A rover's camera head hangs between two upright arms, and this is one arm. From the tilt axis, the head's pivot bolts to its inner face with four M3 screws on a 30 mm circle. The yoke's end face, 38 mm wide, lies 71 to 94 mm lower, with M3 threads 82 mm below the axis and 13 mm to either side. On one side of the head, two 2.4 mm cables come out of the yoke about 80 mm below the axis, climb the arm and enter the hollow pivot. They have to be laid in from outside and protected from dust and knocks. The tilt drive can put 4.8 Nm into the arm. The same piece should serve both sides; four are made a year.

The cables settle the shape. A closed tube would mean threading them through, so I mill an open channel, 14 mm wide and 96 long, into the outer face and close it with a screwed cover. Two 12 mm ports lead through its 3 mm floor, at the tilt axis and 79 mm below it. The blank is 6061-T6.

The arm is 14 mm thick at the pivot, where the channel has to turn the cables inward. From 44 mm down, the outer face slopes by 8° and leaves 7 mm at the foot, which takes off weight. That slope is faced on an angle plate.

Round the pivot the outline has a 23 mm radius; below, it narrows to the yoke's 38 mm. The pivot and foot screws must stay below the cover, so they sit in 6 mm counterbores over 4 mm of metal. At the foot, 4.8 Nm over a 26 mm spacing is 185 N a screw.

CAD program (FreeCAD, mm):

```python
"""Cheek."""

import math

import FreeCAD as App
import Part
from FreeCAD import Vector

YOKE_BASE_Z = 794
YOKE_BASE_W = 38
TILT_Z = 888
CHEEK_T = 14
CHEEK_R = 23
CHEEK_KNEE = 44
CHEEK_SLANT = 8
CHEEK_PCD = 30
CLEAR = {2: 2.4, 2.5: 2.9, 3: 3.4, 4: 4.5, 5: 5.5}  # ISO 273 clearance holes
BUSH_D = 12
UP = Vector(0, 0, 1)


def sin(angle):
    return math.sin(math.radians(angle))


def cos(angle):
    return math.cos(math.radians(angle))


def tan(angle):
    return math.tan(math.radians(angle))


def circle_of(count, pcd, z=0, start=0):
    return [Vector(pcd / 2 * cos(a), pcd / 2 * sin(a), z) for a in (start + 360 * k / count for k in range(count))]


def lifted(spots, height):
    return [s + UP * height for s in spots]


def holes(spots, d, depth, out=UP):
    """Holes into the work, or out of it where depth is negative."""
    along = out * (-1 if depth > 0 else 1)
    return [Part.makeCylinder(d / 2, abs(depth), s, along) for s in spots]


def flat(points, z=0):
    return [Vector(x, y, z) for x, y in points]


CHEEK_FOOT_SCREWS = [(side * 13, YOKE_BASE_Z + 12 - TILT_Z) for side in (-1, 1)]
CHEEK_L, CHEEK_BEND_R = TILT_Z - YOKE_BASE_Z, 20
CHEEK_TANGENT = CHEEK_BEND_R * tan(CHEEK_SLANT / 2)
CHEEK_RIM = [((CHEEK_R - 3) * cos(a), (CHEEK_R - 3) * sin(a)) for a in (72, 108, 144, 180, 216, 252, 288)] + [(x, side * 15.5) for x in (22, 37) for side in (-1, 1)]
CHEEK_SCREWS = circle_of(4, CHEEK_PCD, 0, 45)
CHEEK_CHANNEL, CHEEK_PORTS = (40, 0, 96, 14, 6), flat([(0, 0), (CHEEK_L - 15, 0)])

# The slanted flat starts at the end of the knee's bend
SLOPE = Vector(cos(CHEEK_SLANT), 0, -sin(CHEEK_SLANT))
SLOPE_OUT = Vector(sin(CHEEK_SLANT), 0, cos(CHEEK_SLANT))
SLOPE_START = Vector(CHEEK_KNEE, 0, CHEEK_T) + SLOPE * CHEEK_TANGENT


def cheek_side():
    """The side profile with its rounded knee, extruded across the cheek."""
    bend_x, bend_z = CHEEK_KNEE - CHEEK_TANGENT, CHEEK_T - CHEEK_BEND_R
    start = Vector(bend_x, 0, CHEEK_T)
    middle = Vector(bend_x + CHEEK_BEND_R * sin(CHEEK_SLANT / 2), 0, bend_z + CHEEK_BEND_R * cos(CHEEK_SLANT / 2))
    knee = Part.Arc(start, middle, SLOPE_START).toShape()
    rest = Part.makePolygon([
        SLOPE_START,
        Vector(CHEEK_L, 0, CHEEK_T - (CHEEK_L - CHEEK_KNEE) * tan(CHEEK_SLANT)),
        Vector(CHEEK_L, 0, 0),
        Vector(-CHEEK_R - 1, 0, 0),
        Vector(-CHEEK_R - 1, 0, CHEEK_T),
        start,
    ])
    face = Part.Face(Part.Wire([knee] + rest.Edges))
    face.translate(Vector(0, -CHEEK_R - 1, 0))
    return face.extrude(Vector(0, 2 * (CHEEK_R + 1), 0))


def cheek_outline():
    """The round head runs into the straight sides through a fillet; the tilt axis lies at the origin."""
    r, half = 20, YOKE_BASE_W / 2
    y = half + r
    x = math.sqrt((CHEEK_R + r) ** 2 - y**2)
    k = CHEEK_R / (CHEEK_R + r)
    middle = (math.degrees(math.atan2(y, x)) + 180 + 270) / 2

    def neck(side):
        """Points of the fillet from the head to the straight side."""
        return [
            Vector(k * x, side * k * y, 0),
            Vector(x + r * cos(middle), side * (y + r * sin(middle)), 0),
            Vector(x, side * half, 0),
        ]

    low, high = neck(-1), neck(1)
    head = Part.Arc(low[0], Vector(-CHEEK_R, 0, 0), high[0]).toShape()
    high_neck = Part.Arc(*high).toShape()
    sides = Part.makePolygon([high[2], Vector(CHEEK_L, half, 0), Vector(CHEEK_L, -half, 0), low[2]])
    low_neck = Part.Arc(*low[::-1]).toShape()
    return Part.Face(Part.Wire([head, high_neck] + sides.Edges + [low_neck]))


def make_cheek():
    cheek = cheek_side().common(cheek_outline().extrude(UP * CHEEK_T))

    # cable channel
    x, y, w, h, r = CHEEK_CHANNEL
    channel = Part.makeBox(w, h, CHEEK_T, Vector(x - w / 2, y - h / 2, 3))
    channel = channel.makeFillet(r, [e for e in channel.Edges if e.BoundBox.ZLength > 1])
    cheek = cheek.cut(channel)
    cheek = cheek.cut(holes(CHEEK_PORTS, BUSH_D, -3))

    feet = flat([(-z, y) for y, z in CHEEK_FOOT_SCREWS])
    cheek = cheek.cut(holes(CHEEK_SCREWS + feet, CLEAR[3], -4))
    cheek = cheek.cut(holes(lifted(CHEEK_SCREWS + feet, 4), 6, -CHEEK_T))

    # cover screws
    slope_screws = [SLOPE_START + SLOPE * s + Vector(0, side * 15.5, 0) for s in (8, 24) for side in (-1, 1)]
    cheek = cheek.cut(holes(flat(CHEEK_RIM, CHEEK_T), 2, 6))
    cheek = cheek.cut(holes(slope_screws, 2, 6, SLOPE_OUT))
    return cheek.removeSplitter()


result = make_cheek()
Part.show(result)
```
